This part closes the shaft end of a 60 mm square stepper motor, holds its front bearing and bolts it to a machine. Datum: mounting face and shaft axis, z running back into the motor; mm.
- Machine: pilot 38.1 across, 1.6 high; four M5 screws on a 47.14 square, their 8.5 heads entering from behind.
- Bearing: 26 across, 8 wide, front face 2.2 behind the datum, inner ring 15.1 across. It carries 102 N sideways and 52 N forward.
- Shaft: 8 across.
- Rotor: 36 across, begins 11.7 behind the datum.
- Stator stack: begins 10 behind the datum; its 36.2 bore must centre this part.
- M3 tie screws at (26.5, 16) and every 90° from there; heads 5.6 across and 2.4 high, below the mounting face.
- Coil ends: reach 6.2 forward of the stack, between a 37.8 circle and an octagon 52.4 across flats; pins up to 1.9 across, at radius 27.2, 22.5° and every 45°, reach 8.
- 3 N·m passes through; up to 90 °C.
- 30,000 a year.

Bearing, pilot and stator bore must share one axis, while the rest is a thin shell round the coil ends. At 30,000 a year that suits a die casting in A380, turned only where it locates.

A 36.17 spigot, 1.2 high, enters the stator bore. The 26 mm bearing seat opens through it. A relief 20 across and 0.5 deep keeps the inner ring off the floor, and the 8.6 hole clears the shaft by 0.3.

The coil recess is 8.3 deep, 0.3 more than the pins need, and leaves a 1.7 floor. Ears 6.5 thick take the mounting screws; behind them the corners are hollowed to 4.6 radius for the heads. The holes are 5.3 across, which leaves an M5 screw of up to 4.98 at least 0.32 of play. Holes of 5 would leave as little as 0.02, too little for four screws beside a pilot that already centres the part.

The tie screw notches are 2.7 deep, so the heads sit 0.3 under the face. They would almost break into the recess, so a boss inside keeps 1 mm of wall behind each. Outer walls have 1° of draft, the recess 2°.

CAD program (FreeCAD, mm):

```python
"""Front bell."""

import math
import FreeCAD as App
import Part
from FreeCAD import Vector

FRAME = 60
BAND = 39  # the flat of each side, between the corner reliefs
BAND_R = 2.5
RELIEF_R = 3
FRONT_L = 10
DRAFT = 1
CORE_DRAFT = 2
EDGE = 0.5
LEAD_IN = 0.3
STOCK = 0.5  # on the faces of a die casting that are machined
PILOT_D, PILOT_H = 38.1, 1.6
MOUNT_PITCH, MOUNT_D = 47.14, 5.3  # play for the M5 screws, as the pilot centres the part
FLANGE_R = 5
EAR_T = 6.5
HEAD_ROOM_R = 4.6  # bells and stack are hollowed round each hole, for the 8.5 head of an ISO 4762 M5
SCREW_OUT, SCREW_ASIDE = 26.5, 16
SIDES = (0, 90, 180, 270)
M3_CLEAR = 3.4
NOTCH_R, NOTCH_DEPTH, NOTCH_FLARE, NOTCH_LIP_R = 3.2, 2.7, 18, 1.8
POLES = 8
POLE_PITCH = 360 / POLES
ROTOR_D, AIR_GAP = 36, 0.1
BORE_D = ROTOR_D + 2 * AIR_GAP
STOP_L = 1.5
SPIGOT_D, SPIGOT_H = BORE_D - 0.03, 1.2  # centres each bell in the stator's bore
ROTOR_Z = FRONT_L + SPIGOT_H + 0.5
BEARING_D = 26
BEARING_W = 8
FRONT_BEARING_Z = ROTOR_Z - STOP_L - BEARING_W
RECESS, RECESS_R, RECESS_FILLET = 26.7, 3, 1.2  # the octagon that takes the coil ends
FRONT_RECESS = 8.3
NOTCH_BOSS_R, NOTCH_BOSS_H = NOTCH_R + 1.2, NOTCH_DEPTH + 1  # the wall behind each tie screw's notch; it ends clear of the coil ends
BOSS_D = 36.8
RING_RELIEF_D, RING_RELIEF = 20, 0.5  # clears the bearing's inner ring
FRONT_HOLE_D = 8.6
UP = Vector(0, 0, 1)


def tan(degrees):
    return math.tan(math.radians(degrees))


def turned(point, degrees):
    return App.Rotation(UP, degrees).multVec(Vector(point[0], point[1], 0))


TIE_SCREWS = [turned((SCREW_OUT, SCREW_ASIDE), side) for side in SIDES]
MOUNTS = [turned((MOUNT_PITCH / 2, MOUNT_PITCH / 2), side) for side in SIDES]


# An outline is a counterclockwise list of arcs, joined by straight lines:
# (centre x, centre y, radius, first and last direction of the outward normal).
# A hollow arc has a negative radius.


def all_round(arcs, count):
    """The arcs of one corner, repeated about the origin."""
    outline = []
    for i in range(count):
        angle = i * 360 / count
        for x, y, r, start, end in arcs:
            centre = turned((x, y), angle)
            outline.append((centre.x, centre.y, r, start + angle, end + angle))
    return outline


def flange_outline():
    centre = FRAME / 2 - FLANGE_R
    return all_round([(centre, centre, FLANGE_R, 0, 90)], 4)


def body_outline():
    """The square with its four corner reliefs, which are hollowed round the mounting holes."""
    mount = MOUNT_PITCH / 2
    out, aside = FRAME / 2 - BAND_R, BAND / 2 - BAND_R
    relief_y = BAND / 2 - RELIEF_R
    reach = HEAD_ROOM_R + RELIEF_R
    relief_dx = math.sqrt(reach ** 2 - (mount - relief_y) ** 2)
    relief_x = mount + relief_dx
    lean = math.degrees(math.asin(relief_dx / reach))
    return all_round([
        (out, aside, BAND_R, 0, 90),
        (relief_x, relief_y, RELIEF_R, 90, 90 + lean),
        (mount, mount, -HEAD_ROOM_R, 90 + lean, -lean),
        (relief_y, relief_x, RELIEF_R, -lean, 0),
        (aside, out, BAND_R, 0, 90),
    ], 4)


def octagon(apothem, corner):
    centre = turned(((apothem - corner) / math.cos(math.radians(POLE_PITCH / 2)), 0), POLE_PITCH / 2)
    return all_round([(centre.x, centre.y, corner, 0, POLE_PITCH)], POLES)


def rim(outline, z, inset=0):
    """First, middle and last point of each arc of the outline at height z."""
    arcs = []
    for x, y, r, start, end in outline:
        angles = [math.radians(a) for a in (start, (start + end) / 2, end)]
        arcs.append([Vector(x + (r - inset) * math.cos(a), y + (r - inset) * math.sin(a), z) for a in angles])
    return arcs


def drafted(outline, amount, angle, z=0):
    """The outline extruded from height z; its walls lean inward by the angle on the way."""
    near = rim(outline, z)
    far = rim(outline, z + amount, abs(amount) * tan(angle))
    faces, near_edges, far_edges = [], [], []
    for i, (x, y, r, start, end) in enumerate(outline):
        a, b = near[i], far[i]
        wall = Part.makeLine(a[0], b[0])
        faces.append(wall.revolve(Vector(x, y, 0), Vector(0, 0, math.copysign(1, end - start)), abs(end - start)))
        near_edges.append(Part.Arc(*a).toShape())
        far_edges.append(Part.Arc(*b).toShape())
        c, d = near[(i + 1) % len(near)][0], far[(i + 1) % len(far)][0]
        if (c - a[2]).Length > 1e-5:
            faces.append(Part.Face(Part.makePolygon([a[2], c, d, b[2], a[2]])))
            near_edges.append(Part.makeLine(a[2], c))
            far_edges.append(Part.makeLine(b[2], d))
    faces.append(Part.Face(Part.Wire(near_edges)))
    faces.append(Part.Face(Part.Wire(far_edges)))
    return Part.makeSolid(Part.makeShell(faces))


def edges_at(shape, z):
    return [e for e in shape.Edges if abs(e.CenterOfMass.z - z) < 1e-4]


def ring_of(*profile):
    """A solid turned about z from (diameter, z) corners."""
    points = [Vector(d / 2, 0, z) for d, z in profile]
    return Part.Face(Part.makePolygon(points + points[:1])).revolve(Vector(0, 0, 0), UP, 360)


def screw_recesses(outline, floor, face, lip):
    """What the die leaves free for a screw's head on each of the four sides: drafted from its floor, with a rounded lip at the face."""
    size = FRAME / 3
    plate = Part.makeBox(size, size, 1, Vector(SCREW_OUT - size / 2, SCREW_ASIDE - size / 2, face - 1))
    recess = drafted(outline, face - floor, -2 * CORE_DRAFT, floor).fuse(plate)
    recess = recess.makeFillet(lip, [e for e in edges_at(recess, face) if e.Length < 0.75 * size])
    return [recess.rotated(Vector(0, 0, 0), UP, side) for side in SIDES]


def coil_recess(depth):
    """The drafted room for the coil ends, from a bell's mating face at z = 0 into it."""
    recess = drafted(octagon(RECESS, RECESS_R), depth, CORE_DRAFT)
    recess = recess.cut(Part.makeCone(BOSS_D / 2, BOSS_D / 2 + depth * tan(CORE_DRAFT), depth))
    return recess.makeFillet(RECESS_FILLET, edges_at(recess, depth))


def spigot():
    """Stands out of a bell's mating face at z = 0."""
    return ring_of((0, 0), (0, -SPIGOT_H), (SPIGOT_D - 2 * LEAD_IN, -SPIGOT_H), (SPIGOT_D, LEAD_IN - SPIGOT_H), (SPIGOT_D, 0))


def bearing_pocket_profile(depth, hole_d, through):
    """(diameter, z) from the spigot's face inward: lead-in, H7 seat, relief, shaft hole."""
    return [(BEARING_D + 2 * LEAD_IN, -SPIGOT_H), (BEARING_D, LEAD_IN - SPIGOT_H), (BEARING_D, depth), (RING_RELIEF_D, depth),
            (RING_RELIEF_D, depth + RING_RELIEF), (hole_d, depth + RING_RELIEF), (hole_d, through)]


def bearing_pocket(depth, hole_d, through):
    return ring_of((0, -SPIGOT_H), *bearing_pocket_profile(depth, hole_d, through), (0, through))


FRONT_INSIDE = App.Placement(Vector(0, 0, FRONT_L), App.Rotation(Vector(1, 0, 0), 180)).toMatrix()
FRONT_SEAT = FRONT_L - FRONT_BEARING_Z


def tie_notches():
    """Flared seats for the tie screws' heads, open to the sides, with rounded lips."""
    apex = SCREW_OUT - NOTCH_R / math.sin(math.radians(NOTCH_FLARE))
    mouth = FRAME / 2 + 2
    mouth_r = 0.5  # outside the part
    half = (mouth - mouth_r - apex) * tan(NOTCH_FLARE) - mouth_r / math.cos(math.radians(NOTCH_FLARE))
    outline = [
        (SCREW_OUT, SCREW_ASIDE, NOTCH_R, 90 + NOTCH_FLARE, 270 - NOTCH_FLARE),
        (mouth - mouth_r, SCREW_ASIDE - half, mouth_r, 270 - NOTCH_FLARE, 360),
        (mouth - mouth_r, SCREW_ASIDE + half, mouth_r, 0, 90 + NOTCH_FLARE),
    ]
    return screw_recesses(outline, NOTCH_DEPTH, -STOCK, NOTCH_LIP_R)


def front_bell_skin():
    flange = flange_outline()
    skin = drafted(flange, EAR_T - EDGE, DRAFT, EDGE)
    skin = skin.makeFillet(EDGE, edges_at(skin, EAR_T))
    skin = skin.fuse(drafted(body_outline(), FRONT_L - EDGE, DRAFT, EDGE)).removeSplitter()
    return skin.fuse(drafted(flange, -EDGE, 35, EDGE)).removeSplitter()


def front_recess():
    """The room for the coil ends, less a rounded boss behind each tie screw's notch."""
    boss = Part.makeCone(NOTCH_BOSS_R + NOTCH_BOSS_H * tan(CORE_DRAFT), NOTCH_BOSS_R, NOTCH_BOSS_H)
    boss = boss.makeFillet(RECESS_FILLET, edges_at(boss, NOTCH_BOSS_H))
    recess = coil_recess(FRONT_RECESS).transformed(FRONT_INSIDE)
    return recess.cut([boss.translated(screw) for screw in TIE_SCREWS])


def front_bell_body():
    """The form before pilot, spigot, bearing seat and holes."""
    return front_bell_skin().cut(tie_notches()).cut(front_recess())


def hole(diameter, at):
    return Part.makeCylinder(diameter / 2, FRAME, at - Vector(0, 0, FRAME / 2))


pilot = Part.makeCylinder(PILOT_D / 2, PILOT_H, Vector(0, 0, -PILOT_H))
pilot = pilot.makeChamfer(LEAD_IN, edges_at(pilot, -PILOT_H))

bell = front_bell_body().fuse(pilot)
bell = bell.fuse(spigot().transformed(FRONT_INSIDE)).removeSplitter()
bell = bell.cut(bearing_pocket(FRONT_SEAT, FRONT_HOLE_D, FRONT_L + PILOT_H).transformed(FRONT_INSIDE))
bell = bell.cut([hole(MOUNT_D, mount) for mount in MOUNTS])
bell = bell.cut([hole(M3_CLEAR, screw) for screw in TIE_SCREWS])

result = bell
Part.show(result)
```
